A camera robot's shoulder housing is open on a slanting plane so that its motor can be reached. This part closes it and is what people see first.

Use that plane as datum, u across and v up the slope. The housing has M5 threads at (-110, 3), (72, 15), (108, 193), (58, 318), (-71, 302) and (-126, 150). A foam gasket lies on the rim, and 1 mm steel washers round the screws set the gap. The outer skin must carry on the housing's: a barrel 236 mm across that fades into a low nose, on a plane 36° from level.

Motor and wires stand up to 65 mm above the datum near (0, 190). A red lamp with an M22 thread sits at (12, 278), 60 mm up, with its axis vertical. No working load, but someone will lean on it; spills and haze. 60 a year; tooling under €6,000.

The skin curves both ways and has to match a casting, so I cast the cover too, in A356, from a pattern of the same skin. In sand that costs one more pattern; pressed sheet would need a tool that 60 a year can't pay for. Walls of 5 mm bear a person's weight and leave ample room over the motor.

The rim is milled flat, 1 mm above the housing's, where the washers stop it. The gasket is then squeezed by a set amount, however hard the screws are tightened.

Each screw has a boss 25 mm wide that runs outward into the wall. A recess 17 mm wide, open to the outside, lets head and key in and leaves 9 mm of metal under the head. So the screws stand square to the rim although the skin above them slopes. The lamp gets a 22.5 mm hole with a level spot face outside and another inside for its nut.

The part in build123d (millimetres):

```python
"""Shoulder cover, drawn as it stands on the robot: z is up, and y runs along the barrel's axis, away from the nose.
The brief's datum is the plane SHOULDER_SEAM, with u = v = 0 at (0, -124, -90)."""

import functools
import math
from typing import NamedTuple
from build123d import *

X = Vector(1, 0, 0)
Z = Vector(0, 0, 1)
UP = (Align.CENTER, Align.CENTER, Align.MIN)
PITCH = {2.5: 0.45, 3: 0.5, 4: 0.7, 5: 0.8, 6: 1, 8: 1.25, 10: 1.5, 12: 1.75, 16: 2, 20: 2.5}
CLEAR = {2.5: 2.9, 3: 3.4, 4: 4.5, 5: 5.5, 6: 6.6, 8: 9, 10: 11, 12: 13.5}


class Holes(NamedTuple):
    """Like holes. at: their mouths; way: out of the metal; seat: diameter and height of a counterbore above the mouth."""
    at: list
    way: Vector
    d: float
    deep: float
    kind: str = "drill"  # drill, tap or ream
    through: bool = True
    seat: tuple = ()
    fine: float = 0  # pitch of a fine thread
    lead: float = 1  # how much deeper than the reamer the drill goes
    sink: float = 0  # diameter of a 90 degree countersink

    @property
    def pitch(self):
        return self.fine or PITCH[self.d]

    @property
    def pilot(self):
        """Diameter and full depth of the drill that goes first."""
        if self.kind == "tap":
            return round(self.d - self.pitch + 0.01, 1), self.deep + 2.5 * self.pitch
        if self.kind == "ream":
            return round(self.d - (0.2 if self.d <= 13 else 0.5), 1), self.deep + self.lead
        return self.d, self.deep


SHOULDER_ROWS = [  # y, then the corner circles (x, z, r)
    (-138, [(-106, -78, 12), (56, -68, 20), (64, 22, 18), (-66, 30, 12), (-113, -48, 12)]),
    (-135, [(-109, -81, 14), (53, -63, 31), (63, 22, 25), (-67, 32, 15), (-116, -47, 14)]),
    (-128, [(-110, -83, 15), (50, -58, 41), (61, 20, 32), (-67, 34, 17), (-117, -47, 15)]),
    (-55, [(-108, -84, 22), (20, -16, 94), (32, 6, 80), (-56, 52, 30), (-110, -38, 26)]),
    (0, [(-88, -68, 50), (1, -1, 121), (20, 10, 100), (-45, 49, 58), (-93, -20, 47)]),
    (60, [(-50, -38, 82), (1, -1, 119), (6, 16, 110), (-11, 30, 95.5), (-45, -9, 84)]),
    *((y, [(x, z, r) for x, z in ((-1, -1), (1.3, -1), (0.8, 1), (-0.6, 1), (-1, 0.3))]) for y, r in ((150, 117), (180, 116.3), (209, 115.5), (216, 112.5), (220, 108)))]
COVER_WALL = 5
SHOULDER_SLANT = 36
SHOULDER_SEAM = Plane((0, -124, -90), X, Z.rotate(Axis.X, SHOULDER_SLANT))
SHOULDER_SCREWS = {(-110, 3): 225, (72, 15): -45, (108, 193): 10, (58, 318): 50, (-71, 302): 145, (-126, 150): 180}  # place: the way its recess opens
SEAM_GAP = 1
COVER_GRIP, BOSS_D, RECESS_D = 9, 25, 17
LAMP_AT, LAMP_HOLE = (12, 66, 122), 22.5


def seam_holes(seam, points):
    return Holes([seam.from_local_coords((*p, SEAM_GAP + COVER_GRIP)) for p in points], seam.z_dir, CLEAR[5], COVER_GRIP)


def outline(points, on=Plane.XY, radius=0):
    face = Face(Wire.make_polygon([Vector(*p) for p in points]))
    return on * (face.fillet_2d(radius, face.vertices()) if radius else face)


def disc(d, z0, z1, on=Plane.XY, at=(0, 0), mode=Mode.ADD):
    with Locations(on.location * Pos(*at, min(z0, z1))):
        Cylinder(d / 2, abs(z1 - z0), align=UP, mode=mode)


def bore(d, z0, z1, on=Plane.XY, at=(0, 0)):
    disc(d, z0, z1, on, at, Mode.SUBTRACT)


def drill(*patterns):
    for holes in patterns:
        r, (pilot, reach) = holes.d / 2, holes.pilot
        top = [(0, holes.seat[1]), (holes.seat[0] / 2, holes.seat[1]), (holes.seat[0] / 2, 0)] if holes.seat else [(0, 0)]
        end = [(0, -holes.deep)] if holes.through else [(pilot / 2, -holes.deep), (pilot / 2, -reach), (0, -reach - 0.3 * pilot)]
        mouth = [(holes.sink / 2, 0), (r, r - holes.sink / 2)] if holes.sink else [(r, 0)]
        cutter = Solid.revolve(outline(list(dict.fromkeys([*top, *mouth, (r, -holes.deep), *end])), Plane.XZ), 360, Axis.Z)
        add([Plane(p, z_dir=holes.way) * cutter for p in holes.at], mode=Mode.SUBTRACT)


def hull(circles, on=Plane.XY, inset=0):
    """The face stretched round circles (u, v, r), listed anticlockwise."""
    rounds = [(Vector(u, v), r - inset) for u, v, r in circles]
    normals = [math.atan2((b - a).Y, (b - a).X) - math.acos((ra - rb) / (b - a).length) for (a, ra), (b, rb) in zip(rounds, rounds[1:] + rounds[:1])]

    def rim(k, angle):
        centre, radius = rounds[k % len(rounds)]
        return centre + Vector(math.cos(angle), math.sin(angle)) * radius

    edges = []
    for k, angle in enumerate(normals):
        arc = (angle - normals[k - 1]) % math.tau
        edges += [Edge.make_three_point_arc(rim(k, angle - arc), rim(k, angle - arc / 2), rim(k, angle)), Edge.make_line(rim(k, angle), rim(k + 1, angle))]
    return on * Face(Wire(edges))


def flowing(sections):
    """Lofts an arc through each three sections."""
    for k in range(0, len(sections) - 1, 2):
        loft(sections[k:k + 3])


def at_y(y):
    return Plane.XZ.offset(-y)


def screw_slots(on, screws, width):
    """From each of a cover's screws outward."""
    return [hull([(0, 0, width / 2), (24, 0, width / 2)], Plane(on.location * Pos(*at) * Rot(0, 0, angle))) for at, angle in screws.items()]


def cut_slots(seam, screws, width, z0, z1):
    """Cut from a core they leave the screws' bosses; cut from a cover, the recesses for the heads."""
    extrude(Sketch(screw_slots(seam.offset(z0), screws, width)), z1 - z0, dir=seam.z_dir, mode=Mode.SUBTRACT)


@functools.cache
def shoulder_skin():
    with BuildPart() as body:
        flowing([hull(circles, at_y(y)) for y, circles in SHOULDER_ROWS])
    return body.part


@functools.cache
def shoulder_cover_room():
    rows = [(SHOULDER_ROWS[0][0] + COVER_WALL, SHOULDER_ROWS[1][1]), *SHOULDER_ROWS[2:8]]
    sections = [hull(circles, at_y(y), COVER_WALL) for y, circles in rows]
    with BuildPart() as room:
        loft(sections[:2])
        flowing(sections[1:])
        cut_slots(SHOULDER_SEAM, SHOULDER_SCREWS, BOSS_D, -10, 140)
        bore(56, LAMP_AT[2] - 7.5, LAMP_AT[2] + 10, at=LAMP_AT[:2])
    return room.part


LAMP_SEAT = Holes([LAMP_AT], Z, LAMP_HOLE, 8, seat=(46, 10))
LAMP_NUT_SEAT = Holes([Vector(LAMP_AT) - Z * 6], -Z, LAMP_HOLE, 6, seat=(34, 2))

with BuildPart() as cover:
    add(shoulder_skin())
    add(shoulder_cover_room(), mode=Mode.SUBTRACT)
    split(bisect_by=SHOULDER_SEAM.offset(SEAM_GAP), keep=Keep.TOP)
    cut_slots(SHOULDER_SEAM, SHOULDER_SCREWS, RECESS_D, SEAM_GAP + COVER_GRIP, 140)
    drill(seam_holes(SHOULDER_SEAM, SHOULDER_SCREWS), LAMP_SEAT, LAMP_NUT_SEAT)

result = cover.part
```
